This piece closes the output end of a small servo motor, carries its front bearing and bolts it to the machine. Datum: mounting face, plus toward the motor.

- Machine: pilot 30 h7, 2.5 mm long; two M4 screws on a 46 mm circle at 135 and 315 degrees, put in from behind.
- Housing: 40 mm square, front face at +5, bore 35.4 mm. Its corners at 135 and 315 degrees are fluted along their whole length for the M4 heads: cut away from 12.5 mm off both centre planes outward, with an inner radius of 4 mm.
- Two M3 cap screws at (15.5, 15.5) and (-15.5, -15.5) clamp the motor lengthwise. Their heads are on the machine's side and must not touch it.
- Bearing 8 x 22 x 7 from +1 to +8. Its outer ring must slide; a wave washer, 21.5 mm across, needs 1.8 mm in front of it.
- Shaft 8 mm, with room for an optional 8 x 12 x 3 seal.

Nothing but the shaft may pass -5, and beyond the pilot 20 mm across is free. The bearing carries 107 N radially. We need 100,000 a year.

Pilot, bearing seat and housing spigot must share one axis, while the rest only has to be stiff and light. That suits an A380 die casting with those faces turned: seat and spigot in one chucking, the pilot in a second that locates on the spigot.

The plate is 5 mm thick, with a 2.5 mm spigot of 35.38 mm for the housing. The bearing seat is 22.01 mm, so the ring slides. Around it, six ribs of 1.6 mm join the boss to the spigot ring; the pockets between them avoid a thick lump of metal and have 4 degrees of draft.

Two corners are cut back 3.2 mm from the mounting face. A 3 mm cap head then lies 0.2 mm below it, on 1.8 mm of metal. The other two corners have 4.5 mm holes for the M4 screws.

An 18 mm nose reaches -4.8 and holds the 12 mm seal seat. Behind that seat, a 1 mm web with a 9 mm hole is left; the wave washer bears farther out, on at least 1.7 mm of metal.

The model, in CadQuery:

```python
"""Front flange."""

from math import cos, radians, sin, sqrt
import cadquery as cq

FRAME, CORNER_R = 40, 4
SHAFT_OUT = 25
FLANGE_T = 5
FLUTE_AT = 16.5
FLUTE_R = 4
FLUTE_ANGLES, BOLT_ANGLES = (135, 315), (45, 225)
BOLT_AT, BOLT_HOLE = 15.5, 3.4  # the two M3 cap screws
CAST_DRAFT = 1.5
CORE_DRAFT = 4
LEAD_IN = 0.3
CAST_FILLET = 0.6
SPIGOT_H, SPIGOT_PLAY = 2.5, 0.02
FRONT_BORE = 35.4
FACE_Z = SHAFT_OUT
PILOT_D, PILOT_H = 30, 2.5
MOUNT_PCD, MOUNT_HOLE = 46, 4.5
EAR_DROP, EAR_EDGE_R = 0.5, 0.4
CUTBACK_AT, CUTBACK_H, CUTBACK_R = 13.2, 3.2, 3.1
NOSE_BOSS_D, NOSE_BOSS_H = 18, 2.3
OIL_SEAL_D, OIL_SEAL_W, SHAFT_HOLE = 12, 3, 9  # seat for the optional shaft seal 8 x 12 x 3
FRONT_BOSS_D, FRONT_RING_D, GROOVE_Z, FLANGE_RIBS, RIB_T = 26, 32, 2.5, 6, 1.6
FRONT_SEAT_D = 22.01
FRONT_BEARING_Z = 26
WASHER_ROOM = 1.8
BOLTS = [(BOLT_AT, BOLT_AT), (-BOLT_AT, -BOLT_AT)]


def polar(r, angle):
    return r * cos(radians(angle)), r * sin(radians(angle))


def turned(*points):
    """A section revolved about z, from (diameter, z) points."""
    section = cq.Workplane("XZ").polyline([(d / 2, z) for d, z in points]).close()
    return section.revolve(360, (0, 0), (0, 1))


def corners(at, r, angles):
    """Corners to take out of the frame: each reaches r inside the point (at, at), and is rounded about it."""
    centres = [polar((at - r + FRAME / 2) * sqrt(2), angle) for angle in angles]
    return cq.Sketch().push(centres).rect(FRAME, FRAME).reset().vertices().fillet(r).reset()


top, nose = FLANGE_T + SPIGOT_H, -PILOT_H - NOSE_BOSS_H
floor = FRONT_BEARING_Z - FACE_Z - WASHER_ROOM
spigot = FRONT_BORE - SPIGOT_PLAY
ear_z = FLANGE_T - EAR_DROP

outline = cq.Sketch().rect(FRAME, FRAME).vertices().fillet(CORNER_R).reset()
flange = cq.Workplane(origin=(0, 0, FLANGE_T)).placeSketch(outline).extrude(-FLANGE_T, taper=CAST_DRAFT)
ears = cq.Workplane(origin=(0, 0, ear_z)).placeSketch(corners(FLUTE_AT, FLUTE_R, FLUTE_ANGLES)).extrude(EAR_DROP)
flange = flange.cut(ears)


def on_ear_rim(edge):
    middle = edge.positionAt(0.5)
    return abs(edge.Center().z - ear_z) < 0.01 and max(abs(middle.x), abs(middle.y)) > FLUTE_AT + 2


flange = flange.edges().filter(on_ear_rim).fillet(EAR_EDGE_R)

cutbacks = corners(CUTBACK_AT + 1, 1, BOLT_ANGLES).push(BOLTS).circle(CUTBACK_R).reset().clean()
flange = flange.cut(cq.Workplane().placeSketch(cutbacks).extrude(CUTBACK_H, taper=CAST_DRAFT))

# Pilot, spigot and nose
flange = flange.union(turned(
    (0, -PILOT_H), (PILOT_D - 2 * LEAD_IN, -PILOT_H), (PILOT_D, LEAD_IN - PILOT_H), (PILOT_D, 1), (spigot, 1),
    (spigot, top - LEAD_IN), (spigot - 2 * LEAD_IN, top), (0, top)))
flange = flange.union(turned(
    (0, nose), (NOSE_BOSS_D - 2 * LEAD_IN, nose), (NOSE_BOSS_D, nose + LEAD_IN), (NOSE_BOSS_D, 0), (0, 0)))

# Cored pockets between the ribs round the bearing boss
pockets = cq.Sketch().circle(FRONT_RING_D / 2).circle(FRONT_BOSS_D / 2 - 0.3, mode="s")
for i in range(FLANGE_RIBS // 2):
    pockets = pockets.rect(FRAME, RIB_T, angle=i * 360 / FLANGE_RIBS, mode="s")
pockets = pockets.vertices().fillet(1).reset()
cores = (
    cq.Workplane(origin=(0, 0, top))
    .placeSketch(pockets)
    .extrude(GROOVE_Z - top, taper=CORE_DRAFT)
    .faces("<Z")
    .edges()
    .fillet(CAST_FILLET)
)
flange = flange.cut(cores)

# Seats of oil seal and bearing
flange = flange.cut(turned(
    (0, nose), (OIL_SEAL_D + 2 * LEAD_IN, nose), (OIL_SEAL_D, nose + LEAD_IN), (OIL_SEAL_D, nose + OIL_SEAL_W),
    (SHAFT_HOLE, nose + OIL_SEAL_W), (SHAFT_HOLE, floor), (FRONT_SEAT_D, floor), (FRONT_SEAT_D, top - LEAD_IN),
    (FRONT_SEAT_D + 2 * LEAD_IN, top), (0, top)))

mounts = [polar(MOUNT_PCD / 2, angle) for angle in FLUTE_ANGLES]
flange = flange.cut(cq.Workplane().pushPoints(mounts).circle(MOUNT_HOLE / 2).extrude(FLANGE_T))
flange = flange.cut(cq.Workplane().pushPoints(BOLTS).circle(BOLT_HOLE / 2).extrude(FLANGE_T))

result = flange
```
